This piece holds a drone's motor unit on the end of its arm. The datum is where the upright motor axis crosses the arm's axis; x runs outward.

- **Arm:** a 40 mm tube ending at x = 22, with a notch 4.1 wide and 8 deep in its top. The motor must always sit upright, yet come off for service.
- **Above:** a controller case seats 24 mm up, on four M4 screws at x = ±25, y = ±27. Three leads leave the tube's end and rise into it at x = 29.5.
- **Outer end, x = 38:** a lamp lens, on two M3 screws at y = ±16.5, 19.5 mm up.
- **Below, 38 mm down:** a spray mount, on two M3 screws, at x = -35, y = -4.25 and at x = 7, y = 4.25.

Thrust is 216 N upward, and motor torque peaks at 11.3 N m. Quantity: 3,600 a year.

Tube seat, case flange and screw lug can all share one cross-section, so at 3,600 a year I have it extruded in 6061-T6 and saw it to 90 mm.

The profile is a 46 mm ring with a 62 mm wide, 4 mm thick flange on top and a 15 mm lug below. Its hole comes as 38 mm. Boring it to 40.1 mm from the inner end as far as x = 22 leaves a 1 mm shoulder, which stops the tube. That gives 74 mm of grip.

A 2 mm slit runs down through the lug, and three M4 screws close it, so the motor unit can be taken off. A 4 mm hole at x = 17 takes a pressed pin that enters the tube's notch and sets the motor upright without adjustment.

An 11 x 22 mm opening just beyond the tube's end lets the leads turn up into the case. The lug's ends are milled at a slope, and two upright slots go through the ring's sides.

The part in FreeCAD (millimetres):

```python
"""Pod clamp."""

import math

import FreeCAD as App
import Part
from FreeCAD import Vector

ROTOR_R = 950
TUBE_D = 40
TUBE_SEAT = 40.1
CLEAR = {3: 3.4, 4: 4.5, 5: 5.5}  # clearance holes
DOWEL_D = 4
PITCH = {3: 0.5, 4: 0.7, 5: 0.8, 8: 1.25}
ROUGH_BORE = 38
LEAD_IN = 0.8
HINGE_R = 456
FACE_X = 38
CUP_FLOOR = 4
OUTER_R, OUTER_L = HINGE_R + FACE_X + CUP_FLOOR, 474
CLAMP_X, CLAMP_D, CLAMP_TOP, CLAMP_PAD = (-52, 38), 46, 24, 41
CLAMP_FLANGE, CLAMP_STOP = 4, OUTER_R + OUTER_L - ROTOR_R  # the case is bolted down on the flange; the tube ends on a shoulder
CLOCK_X = 17
CLAMP_LUG_W, CLAMP_LUG_Z, CLAMP_SLIT, CLAMP_THREAD = 15, -38, 2, 8
CLAMP_LUG_X, CLAMP_LUG_ROOT, CLAMP_LUG_SLOPE = (-44, 21), -23.5, 30  # the lug's foot; its ends slope up from there
CLAMP_SLOTS, CLAMP_SLOT = (-29, 17), (7, 22)
PINCH_X, PINCH_Z = (-42, -14, 14), -30
LEAD_X, LEAD_SLOT = 29.5, (11, 22)  # the leads rise from the tube into the case
CASE_W = 62
CASE_SCREWS = tuple((x, y) for x in (-25, 25) for y in (-27, 27))  # under the motor's foot
LENS_SCREWS = ((-16.5, 19.5), (16.5, 19.5))
MOUNT_X = -14  # from the motor's axis
MOUNT_SCREWS = ((-21, -4.25), (21, 4.25))
SIDES = (-1, 1)
X, Y, Z = Vector(1, 0, 0), Vector(0, 1, 0), Vector(0, 0, 1)


def tan(angle):
    return math.tan(math.radians(angle))


def drilled(at, way, d, depth, tap, tap_depth):
    """What a 118 degree drill, and a tap after it, take away from a point along way; depth is to the drill's point."""
    full = depth - d / 2 / tan(59)
    thread = Part.makeCylinder(tap / 2, tap_depth, at, way)
    hole = Part.makeCylinder(d / 2, full - tap_depth, at + way * tap_depth, way)
    point = Part.makeCone(d / 2, 0, depth - full, at + way * full, way)
    return thread.fuse(hole).fuse(point)


def tapped(at, way, m, length):
    """A blind tapped hole with room for the chips."""
    return drilled(at, way, m - PITCH[m], length + 3, m, length)


def tube_seat(mouth, floor):
    """What boring takes out of an extrusion, along x: the tube's seat, with its lead-in."""
    r = TUBE_SEAT / 2
    lead_in = Part.makeCone(r + LEAD_IN, r, LEAD_IN, Vector(mouth, 0, 0), X)
    seat = Part.makeCylinder(r, floor - mouth - LEAD_IN, Vector(mouth + LEAD_IN, 0, 0), X)
    return lead_in.fuse(seat)


def clamp_extrusion():
    """The pod clamp's extrusion: a ring, a pad with a flange for the controller case, and the pinch lug."""
    start, length = CLAMP_X[0], CLAMP_X[1] - CLAMP_X[0]
    ring = Part.makeCylinder(CLAMP_D / 2, length, Vector(start, 0, 0), X)
    pad = Part.makeBox(length, CLAMP_PAD, CLAMP_TOP, Vector(start, -CLAMP_PAD / 2, 0))
    flange = Part.makeBox(length, CASE_W, CLAMP_FLANGE, Vector(start, -CASE_W / 2, CLAMP_TOP - CLAMP_FLANGE))
    lug = Part.makeBox(length, CLAMP_LUG_W, -CLAMP_LUG_Z, Vector(start, -CLAMP_LUG_W / 2, CLAMP_LUG_Z))
    body = ring.multiFuse([pad, flange, lug]).removeSplitter()
    body = body.makeFillet(1, [e for e in body.Edges if e.BoundBox.XLength > length - 1])
    return body.cut(Part.makeCylinder(ROUGH_BORE / 2, length + 2, Vector(start - 1, 0, 0), X))


def lug_end(s):
    """What is milled off the pinch lug's inner (-1) or outer (1) end."""
    foot, low = CLAMP_LUG_X[s > 0], CLAMP_LUG_Z - 7
    toe, root = (foot + s * (z - CLAMP_LUG_Z) * tan(CLAMP_LUG_SLOPE) for z in (low, CLAMP_LUG_ROOT))
    points = [(toe, low), (root, CLAMP_LUG_ROOT), (root + s * 20, CLAMP_LUG_ROOT), (root + s * 20, low), (toe, low)]
    profile = Part.makePolygon([Vector(x, -CLAMP_LUG_W, z) for x, z in points])
    end = Part.Face(profile).extrude(Vector(0, 2 * CLAMP_LUG_W, 0))
    corner = Vector(root, 0, CLAMP_LUG_ROOT)
    return end.makeFillet(4.5, [e for e in end.Edges if e.CenterOfMass.distanceToPoint(corner) < 0.01])


def side_slot(x):
    """An upright slot through both sides of the ring."""
    r = CLAMP_SLOT[0] / 2
    h = CLAMP_SLOT[1] / 2 - r
    y = -CLAMP_D
    profile = Part.Wire([
        Part.LineSegment(Vector(x + r, y, -h), Vector(x + r, y, h)).toShape(),
        Part.Arc(Vector(x + r, y, h), Vector(x, y, h + r), Vector(x - r, y, h)).toShape(),
        Part.LineSegment(Vector(x - r, y, h), Vector(x - r, y, -h)).toShape(),
        Part.Arc(Vector(x - r, y, -h), Vector(x, y, -h - r), Vector(x + r, y, -h)).toShape(),
    ])
    return Part.Face(profile).extrude(Vector(0, 2 * CLAMP_D, 0))


def lead_slot():
    """The rounded opening for the leads."""
    length, width = LEAD_SLOT
    slot = Part.makeBox(length, width, CLAMP_TOP, Vector(LEAD_X - length / 2, -width / 2, 0))
    return slot.makeFillet(4, [e for e in slot.Edges if e.BoundBox.ZLength > CLAMP_TOP - 1])


clamp = clamp_extrusion()
clamp = clamp.cut(tube_seat(CLAMP_X[0], CLAMP_STOP))
clamp = clamp.cut(Part.makeBox(200, CLAMP_SLIT, TUBE_D, Vector(-100, -CLAMP_SLIT / 2, -TUBE_D)))
for s in SIDES:
    clamp = clamp.cut(lug_end(s))
for x in CLAMP_SLOTS:
    clamp = clamp.cut(side_slot(x))

clamp = clamp.cut(lead_slot())
for x, y in CASE_SCREWS:
    clamp = clamp.cut(Part.makeCylinder(CLEAR[4] / 2, CLAMP_TOP, Vector(x, y, 0)))
clamp = clamp.cut(Part.makeCylinder(DOWEL_D / 2, CLAMP_TOP, Vector(CLOCK_X, 0, 0)))

for x in PINCH_X:
    at = Vector(x, 0, PINCH_Z)
    clamp = clamp.cut(Part.makeCylinder(CLEAR[4] / 2, CLAMP_LUG_W, at, Y))
    clamp = clamp.cut(Part.makeCylinder(2, CLAMP_LUG_W, at, -Y))

for x, y in MOUNT_SCREWS:
    clamp = clamp.cut(tapped(Vector(MOUNT_X + x, y, CLAMP_LUG_Z), Z, 3, CLAMP_THREAD))
for y, z in LENS_SCREWS:
    clamp = clamp.cut(tapped(Vector(CLAMP_X[1], y, z), -X, 3, CLAMP_THREAD))

result = clamp.removeSplitter()
Part.show(result)
```
